A motion platform rests on the ball of an actuator's rod end through this part. Datum: the ball's centre.

- Ball: 16 mm bore, 21 mm wide. The part is fixed in it for good, so it can't wander sideways.
- Platform: two split clamps with 16 mm bores, from 20 to 65 mm either side of the centre.
- Load: 8 kN across the part, reversing, shared by both clamps.
- Indoors, handled and refitted with bare hands.
- Needed: 300 a year.

Bending decides the material. Each clamp takes 4 kN. I put its reaction 8 mm inside the clamp, at 28 mm, and half the ball's load at 5.25 mm from the centre. The lever is 22.75 mm, the moment 91 N·m, and on a 15.95 mm section that is 230 MPa. Plain carbon steel would leave little for a reversing load; tempered 42CrMo4 has roughly three times that in yield.

Such bar is sold tempered, ground and chromed, so I only face it to length and chamfer the ends. The chrome keeps rust off where hands and clamps touch it.

At 15.95 mm it slips into the ball's 16 mm bore and leaves a thin film for the adhesive that holds it. It needs no groove or cross hole, which would weaken it near the middle. The length is 138 mm, so 4 mm shows outside each clamp and the clamps grip over their full width.

The part in CadQuery (millimetres):

```python
"""Cross pin."""

import cadquery as cq

EDGE = 0.5
PIN_D = 16
CROSS_PIN_L, PIN_PLAY = 138, 0.05

result = (
    cq.Workplane("XY")
    .circle((PIN_D - PIN_PLAY) / 2)
    .extrude(CROSS_PIN_L / 2, both=True)
    .faces("|Z")
    .edges()
    .chamfer(EDGE)
)
```
